A drone's camera gimbal comes off by hand. This piece is the fixed half of its coupling. Origin: pan axis at the contact face, z up, mm.

- **Above:** carrier plate at z = 7.2, M2.5 screws at (±10, ±10).
- **Lock ring:** turns round this piece with a 45.6 bore. Its cap, bore 40.25 at the foot narrowing to 40.0 at the top, hangs on your piece from z = 2.05 up to 6.4. A window in the cap, from 40° to 102° and up to z = 4.7 when locked, must end the ring's turn at 50°.
- **Detent:** sprung 1.5 ball in the ring at z = 4.6, resting at −115° and −65°.
- **Contacts:** block 18 × 8 in the centre, with a 21 × 11 shoulder from z = 2.
- **Gimbal:** guide posts 4.7 and 3.2 across at (0, 13.5, 0) and (0, −13.5, 0), up to z = 3; it squeezes a rubber lip, glued to your contact face on a ring from 35 to 39.6 across, which presses up with 70 N.

Gimbal 0.93 kg, 20 N at full lift. 20,000 yearly.

The ring slides on this piece at every camera change, and the detent ball runs over it, so I choose metal. A380 die casting gives all the small shapes in one shot; only the four screw holes are tapped.

It is a shallow cup, 7.2 mm high. A flange 45 mm across and 2 mm thick carries the ring's cap, and so the lip's 70 N and the gimbal's 20 N. Above it, a 40 mm neck with a wall of 2.4 to 2.9 mm guides the cap.

- A lug 12° wide stands on the flange from 90° to 102°. In the cap's 62° window it leaves exactly 50° of turn.
- Two shallow vees in the neck, 50° apart, hold the detent ball.
- The floor has a close window for the contacts and two tapered holes, each about 0.2 mm wider than its post at the contact face. Being unequal, they refuse a reversed gimbal.
- Four bosses 7.4 mm across rise to the carrier plate.

The part in build123d (millimetres):

```python
"""Coupling socket. Heights count from the ground under the drone: the contact face, z = 0 in the brief, lies at z = 222 here."""

import math
from build123d import *

DRAFT = 1.0
UP = (0, 0, 1)
DOWN = (0, 0, -1)
SIDES = (1, -1)
CUT = Mode.SUBTRACT
PLATE_FOOT = 229.2
SOCKET_Z = 222
NECK_D = 40
RIB_D = 45
RING_TURN = 50
GUIDE_POSTS, SOCKET_SCREWS = [(0, 13.5 * s) for s in SIDES], [(10 * a, 10 * s) for a in SIDES for s in SIDES]
POST_DS = (5, 3.5)
RING_LUG = 90
RING_LUG_W = 12
RING_LUG_TOP = 226.4
DETENT_ANGLE = -115
DETENT_Z = 226.6


def lean(length, draft=DRAFT):
    return abs(length) * math.tan(math.radians(draft))


def polar(radius, angle):
    return radius * math.cos(math.radians(angle)), radius * math.sin(math.radians(angle))


def span(x0, x1, y0, y1, radius=0):
    return [(x0, y0, radius), (x1, y0, radius), (x1, y1, radius), (x0, y1, radius)]


def centred(width, height, radius=0, at=(0, 0)):
    return span(at[0] - width / 2, at[0] + width / 2, at[1] - height / 2, at[1] + height / 2, radius)


def level(points, z):
    return [(p[0], p[1], z) for p in points]


def outline(corners, inset=0.0):
    """Sketch of a polygon of (x, y, corner radius), moved inward by inset."""
    if sum(a[0] * b[1] - a[1] * b[0] for a, b in zip(corners, corners[1:] + corners[:1])) < 0:
        corners = corners[::-1]
    points, bends = [Vector(c[0], c[1]) for c in corners], []
    for k, p in enumerate(points):
        a, b = (p - points[k - 1]).normalized(), (points[(k + 1) % len(points)] - p).normalized()
        turn = math.atan2(a.cross(b).Z, a.dot(b))
        p += Vector(-a.Y - b.Y, a.X + b.X) * (inset / (1 + a.dot(b)))
        r = corners[k][2] and max(corners[k][2] - inset * math.copysign(1, turn), 0.2)
        reach = r * math.tan(abs(turn) / 2)
        bends.append((p - a * reach, p + (b - a).normalized() * (r / math.cos(turn / 2) - r), p + b * reach, r))
    edges = []
    for before, (start, middle, end, r) in zip(bends[-1:] + bends, bends):
        edges += [Edge.make_line(before[2], start), *([Edge.make_three_point_arc(start, middle, end)] if r else [])]
    return Face(Wire(edges))


def pads(outlines, z0, z1, draft=DRAFT, plane=Plane.XY, mode=Mode.ADD, inset=0.0):
    """Extrusions that narrow by their draft from z0 to z1."""
    ends = ((z0, inset), (z1, inset + lean(z1 - z0, draft)))
    add([Solid.make_loft([(plane.offset(z) * outline(corners, i)).outer_wire() for z, i in ends], True) for corners in outlines], mode=mode)


def pad(corners, z0, z1, draft=DRAFT, plane=Plane.XY, mode=Mode.ADD, inset=0.0):
    pads([corners], z0, z1, draft, plane, mode, inset)


def pegs(points, d, length, way=UP, draft=DRAFT, mode=Mode.ADD):
    """Round bosses, d across at their points, that narrow by their draft along way."""
    planes = [Plane(tuple(p), z_dir=way) for p in points]
    add([Solid.make_cone(d / 2, d / 2 - lean(length, draft), length, p) if draft else Solid.make_cylinder(d / 2, length, p) for p in planes], mode=mode)


def holes(points, d, depth, way=DOWN, draft=0):
    pegs(points, d, depth, way, draft, CUT)


def turned(profile, plane=Plane.XY, mode=Mode.ADD, start=0, arc=360):
    """Revolves a profile of (diameter, height) about the plane's normal."""
    section = Face(Wire.make_polygon([plane.from_local_coords((*polar(d / 2, start), z)) for d, z in profile]))
    revolve(section, Axis(plane.origin, plane.z_dir), arc, mode=mode)


def coupling_socket_casting():
    with BuildPart() as socket:
        turned([(0, SOCKET_Z), (RIB_D, SOCKET_Z), (RIB_D - 0.2, SOCKET_Z + 2), (NECK_D + 0.1, SOCKET_Z + 2), (NECK_D - 0.2, PLATE_FOOT),
                (NECK_D - 5, PLATE_FOOT), (NECK_D - 5.6, SOCKET_Z + 2), (0, SOCKET_Z + 2)])
        pegs(level(SOCKET_SCREWS, SOCKET_Z + 2), 7.4, PLATE_FOOT - SOCKET_Z - 2, draft=2)
        pad(centred(18.3, 8.3, 1), SOCKET_Z + 2, SOCKET_Z, 3, mode=CUT)
        for post, d in zip(GUIDE_POSTS, POST_DS):
            holes([(*post, SOCKET_Z + 2)], d + 0.15, 2, draft=3)
        turned([(NECK_D - 1, SOCKET_Z + 2), (RIB_D - 0.4, SOCKET_Z + 2), (RIB_D - 0.6, RING_LUG_TOP), (NECK_D - 1, RING_LUG_TOP)], start=RING_LUG, arc=RING_LUG_W)
        for angle in (DETENT_ANGLE, DETENT_ANGLE + RING_TURN):  # vees for the detent
            vee = [(NECK_D / 2 - 0.61, 0, 0), (NECK_D / 2 + 0.39, 1, 0), (NECK_D / 2 + 0.39, -1, 0)]
            pad(vee, DETENT_Z - 1.5, PLATE_FOOT, 0, Plane(Rot(0, 0, angle)), CUT)
    return socket.part


with BuildPart() as socket:
    add(coupling_socket_casting())
    holes(level(SOCKET_SCREWS, PLATE_FOOT), 2.5, 8)

result = socket.part
```
